A servo motor's brake, 64 mm across, needs an enclosure that holds the plates before and behind it 35 mm apart, passes their clamping force and the brake's 3.5 N m, and keeps coolant out to IP65. Each plate enters it with a spigot of 70.96 mm, 5 mm long, sealed by an O-ring, and with a 3 mm dowel at radius 39, 251°, reaching in 3 mm at the front and 6 mm at the rear; four M4 screws run through on an 82 mm circle at 31° and every 90°. Angles run anticlockwise from the right, seen from behind. On top, 40 mm above the axis, sits a cable outlet 30 mm wide from 3 to 23 mm behind the front end, with M3 screws 10.4 mm either side of the middle at 12.5 mm and an 11 mm wire grommet at 14.5 mm, while the outline stays within 80 mm square and leaves a 10 mm diameter free round each of four lines on the diagonals, 45 mm from the axis, for mounting screws; 10,000 are needed yearly.

Everything but the holes for the outlet and the dowels runs straight from end to end, so the piece is a sawn length of 6063 extrusion, bored to 71 mm with a 0.5 mm lead-in at each end for the O-rings.

The corners are notched to a 45° floor 39.6 mm from the axis, which leaves 5.4 mm to the mounting screws' lines. The four long screws pass through 4.5 mm holes in the thick metal beside the notches. The faces carry shallow grooves. The one over each screw is 1.5 mm deep where most are 2 mm, and that keeps 1.1 mm of metal outside the hole. The wall to the bore is at least 3.1 mm under the grooves, and just under 2 mm at the dowel holes.

The top stays flat for 15 mm either side of the middle, so the outlet's gasket has an unbroken seat. The wall is 6 mm thick at the outlet's M3 threads. The dowel holes are 3.1 mm wide and 7 mm deep, an easy slide for dowels that are fixed in the plates.

The part in build123d (millimetres):

```python
"""Brake housing: z runs rearward from its front end, y up."""

from math import cos, radians, sin, tan
from build123d import *

FRAME = 80
HALF = FRAME / 2
NOTCH = 26  # half width of each face; the corners are notched for the mounting screws
NOTCH_ROOT = 30  # where a notch's wall meets its 45 degree floor
GROOVE_W, GROOVE_R = 2.2, 0.4
SIDE_GROOVES = [(8.2, GROOVE_W, 2), (12.6, GROOVE_W, 2), (17, GROOVE_W, 2), (21.4, GROOVE_W, 1.5)]  # offset from the middle, width, depth
TOP_GROOVES = [(17, 2.8, 2), (21.2, 1.8, 1.5)]  # the underside has the same
NOTCH_GROOVES, NOTCH_GROOVE_W, NOTCH_GROOVE_DEPTH = (32.7, 36.5), 1.2, 0.9
DRAFT = 1
FLANGE_T = 9
HOUSING_L = 92
PLATE_T = 6
BRAKE_HOUSING_L = 35
REAR_SHIELD_Z = FLANGE_T + HOUSING_L
BRAKE_HOUSING_Z = REAR_SHIELD_Z + PLATE_T
TIE_PCD, TIE_ANGLE = 82, 31  # the screws that hold the body together
DOWEL_R = 39
DOWEL_ANGLE = 251
DOWEL_HOLE_D = 3.1
DOWEL_HOLE_L = 7
CLEAR = {2.5: 2.9, 3: 3.4, 4: 4.5}  # clearance holes
BORE_D = 71
LEAD_IN = 0.5
POWER_Z = 110
POWER_SCREW_X, POWER_SCREW_Y = 10.4, 9.5
POWER_HOLE_D = 11
POWER_HOLE_Y = 11.5


def polar(r, angle):
    return r * cos(radians(angle)), r * sin(radians(angle))


def circle_of(pcd, count, first):
    return [polar(pcd / 2, first + k * 360 / count) for k in range(count)]


def lean(height, angle=DRAFT):
    return height * tan(radians(angle))


TIE_HOLES = circle_of(TIE_PCD, 4, TIE_ANGLE)
DOWEL_HOLE = polar(DOWEL_R, DOWEL_ANGLE)
POWER_SCREWS = [(s * POWER_SCREW_X, POWER_SCREW_Y) for s in (-1, 1)]


def broken(outline):
    """The outline with its chamfers worked into plain points."""
    points = []
    for k, (r, z, *size) in enumerate(outline):
        if not size:
            points.append((r, z))
            continue
        for other in (outline[k - 1], outline[(k + 1) % len(outline)]):
            way = Vector(other[0] - r, other[1] - z).normalized() * size[0]
            points.append((r + way.X, z + way.Y))
    return points


def half_section(outline):
    with BuildSketch(Plane.XZ) as sketch:
        with BuildLine():
            Polyline(broken(outline), close=True)
        make_face()
    return sketch.sketch


def corner_arcs(points, radius):
    """Start, middle and end of the arc that rounds each corner of an outline."""
    arcs = []
    for k, point in enumerate(points):
        corner = Vector(point)
        back, on = [(Vector(other) - corner).normalized() for other in (points[k - 1], points[(k + 1) % len(points)])]
        half = radians(back.get_angle(on)) / 2
        arcs.append((corner + back * (radius / tan(half)), corner + (back + on).normalized() * (radius / sin(half) - radius), corner + on * (radius / tan(half))))
    return arcs


def rounded(points, radius, z=0):
    arcs = corner_arcs(points, radius)
    edges = [edge for k, arc in enumerate(arcs) for edge in (Edge.make_line(arcs[k - 1][2], arc[0]), Edge.make_three_point_arc(*arc))]
    with BuildSketch(Plane.XY.offset(z)) as sketch:
        make_face(edges)
    return sketch.sketch


def quartered(quarters):
    """One outline from four quarters, each given as if it faced +x."""
    turns = [lambda x, y: (x, y), lambda x, y: (-y, x), lambda x, y: (-x, -y), lambda x, y: (y, -x)]
    return [turn(*point) for turn, quarter in zip(turns, quarters) for point in quarter]


def ribbed_outline():
    """Section of the extrusion that the housing is cut from."""
    def quarter(grooves):
        face = []
        for at, width, depth in sorted((s * at, width, depth) for at, width, depth in grooves for s in (-1, 1)):
            a, b = at - width / 2, at + width / 2
            face += [(HALF, a), (HALF - depth, a), (HALF - depth, b), (HALF, b)]
        wall = [(HALF, NOTCH)]
        for at in reversed(NOTCH_GROOVES):
            a, b = at + NOTCH_GROOVE_W / 2, at - NOTCH_GROOVE_W / 2
            wall += [(a, NOTCH), (a, NOTCH - NOTCH_GROOVE_DEPTH), (b, NOTCH - NOTCH_GROOVE_DEPTH), (b, NOTCH)]
        wall.append((NOTCH_ROOT, NOTCH))
        return face + wall + [(y, x) for x, y in reversed(wall)]
    return quartered([quarter(SIDE_GROOVES), quarter(TOP_GROOVES)] * 2)


def dowel_hole(z, way):
    """Drilled into a housing's end, with play for the dowel."""
    r = DOWEL_HOLE_D / 2
    with BuildPart() as hole:
        revolve(half_section([(0, z), (r, z), (r, z + way * DOWEL_HOLE_L), (0, z + way * (DOWEL_HOLE_L + lean(r, 20)))]), Axis.Z)
    return hole.part.moved(Pos(*DOWEL_HOLE))


def holes(places, d, z0, z1):
    with BuildPart() as cutter:
        with BuildSketch(Plane.XY.offset(z0)):
            with Locations(*places):
                Circle(d / 2)
        extrude(amount=z1 - z0)
    return cutter.part


def top_plane(y):
    """The top face of a body section: u across, v forward, normal up."""
    return Plane(origin=(0, y, 0), x_dir=(1, 0, 0), z_dir=(0, 1, 0))


SWING = FRAME  # a radius that clears every corner
BRAKE_HOUSING_OUTLINE = [(BORE_D / 2, 0, LEAD_IN), (BORE_D / 2, BRAKE_HOUSING_L, LEAD_IN)]
POWER_SEAT = POWER_Z - BRAKE_HOUSING_Z

with BuildPart() as part:
    extrude(rounded(ribbed_outline(), GROOVE_R), BRAKE_HOUSING_L, dir=(0, 0, 1))
    revolve(half_section([*BRAKE_HOUSING_OUTLINE, (SWING, BRAKE_HOUSING_L), (SWING, 0)]), Axis.Z, mode=Mode.INTERSECT)
    add(holes(TIE_HOLES, CLEAR[4], 0, BRAKE_HOUSING_L), mode=Mode.SUBTRACT)
    add([dowel_hole(0, 1), dowel_hole(BRAKE_HOUSING_L, -1)], mode=Mode.SUBTRACT)
    with BuildSketch(top_plane(HALF)):
        with Locations((0, -POWER_SEAT - POWER_HOLE_Y)):
            Circle(POWER_HOLE_D / 2)
        with Locations(*[(x, -POWER_SEAT - y) for x, y in POWER_SCREWS]):
            Circle(3 / 2)
    extrude(amount=-HALF / 2, mode=Mode.SUBTRACT)

result = part.part
```
